This piece clamps the outer rings of a matched pair of 7001 bearings (12 x 28 mm) in a housing with a face 57 mm square, and on one axis it also carries the end stops. The rings stand 0.1 mm out of the housing. From the screw's axis, a 16 mm ball screw passes through the middle, and two rubber buffers, 15 mm wide and 8 mm high with M4 studs 6 mm long, sit at x = ±22. They stop 25 kg, with the inertia of screw and motor, at 0.5 m/s within about 3 mm, roughly 2,100 N at the peak. The arriving nut has M4 cap heads, 4 mm high, at (±18.2, ±10.5). The screw's thrust reaches 630 N. There is 44 mm of room to either side. We build 160 a year.

The cap must hold 630 N of thrust and pass the buffers' blow on to the housing. It is milled from 6061.

The 22 mm hole clears the screw by 3 mm all round and leaves a 3 mm ring that bears on the outer race only. Since the rings stand 0.1 mm proud, the four M3 screws clamp the bearings before the cap meets the housing.

The buffers start 14.5 mm from the axis, just outside the 28 mm bearing seat, so their push bends the cap by no more than the 0.1 mm gap before the housing takes it. The 6 mm thickness gives their studs full thread.

The cap's screws lie at (±16, ±17). With the buffers squeezed to 5 mm, their heads and the nut's would meet if they were in line; here they pass side by side with about 0.6 mm to spare.

CAD program (build123d, mm):

```python
"""Bearing cap."""

from typing import NamedTuple
from build123d import *

UP = (0, 0, 1)
DOWN = (0, 0, -1)
BOTH = (-1, 1)
STANDING = (Align.CENTER, Align.CENTER, Align.MIN)
CUT = Mode.SUBTRACT
CLEARANCE = {2: 2.4, 2.5: 2.9, 2.9: 3.4, 3: 3.4, 3.5: 4, 4: 4.5, 4.2: 4.8, 5: 5.5, 6: 6.6, 12: 13.5}  # ISO 273 medium
COUNTERBORE = {2: 4.4, 2.5: 5.2, 3: 6.5, 4: 7.8, 5: 9.5, 6: 11}
CAP = "ISO4762"
FLUSH = "ISO10642"


class Screws(NamedTuple):
    """A set of like screws: where their heads bear, the way that the shanks point, what they clamp, and how deep the heads lie."""

    kind: str
    m: float
    length: float
    heads: list
    way: tuple
    grip: float
    sunk: float = 0


def corners(a, b):
    return [(i * a / 2, j * b / 2) for i in BOTH for j in BOTH]


def row(count, pitch, middle=0):
    return [middle + (k - (count - 1) / 2) * pitch for k in range(count)]


HOUSING = 57
CAP_T = 6
Y_BUFFERS = row(2, 44)
CAP_SCREWS_16 = Screws(CAP, 3, 12, [(a, b, CAP_T) for a, b in corners(32, 34)], DOWN, CAP_T)  # the heads pass those of the nut's screws


def along(point, way, x=None):
    """A place at a point, with its z along a way."""
    return Location(Plane(point, x_dir=x, z_dir=way))


def slab(x, y, z, r=0, axis=Axis.Z, mode=Mode.ADD):
    """A block between two limits on each axis, with the edges along one axis rounded."""
    block = Solid.make_box(*(abs(b - a) for a, b in (x, y, z)), Plane(tuple(min(limits) for limits in (x, y, z))))
    add(block.fillet(r, block.edges().filter_by(axis)) if r else block, mode=mode)


def span(size, middle=0):
    return middle - size / 2, middle + size / 2


def pins(points, way, d, length, mode=Mode.ADD):
    with Locations(*[along(p, way) for p in points]):
        Cylinder(d / 2, length, align=STANDING, mode=mode)


def drill(points, way, d, depth):
    pins(points, way, d, depth, CUT)


def countersink(points, way, d, hole):
    with Locations(*[along(p, way) for p in points]):
        Cone(d / 2, hole / 2, (d - hole) / 2, align=STANDING, mode=CUT)


def clear(screws):
    """Clearance holes for a set of screws, counterbored or countersunk where the heads lie deep."""
    drill(screws.heads, screws.way, CLEARANCE[screws.m], screws.grip)
    if screws.kind == FLUSH:
        countersink(screws.heads, screws.way, 2.24 * screws.m, CLEARANCE[screws.m])
    if screws.sunk:
        drill(screws.heads, -Vector(screws.way), COUNTERBORE[screws.m], screws.sunk)


with BuildPart() as cap:
    slab(span(HOUSING), span(42), (0, CAP_T), 4)
    drill([(0, 0, 0)], UP, 22, CAP_T)
    drill([(x, 0, 0) for x in Y_BUFFERS], UP, 4, CAP_T)
    clear(CAP_SCREWS_16)

result = cap.part
```
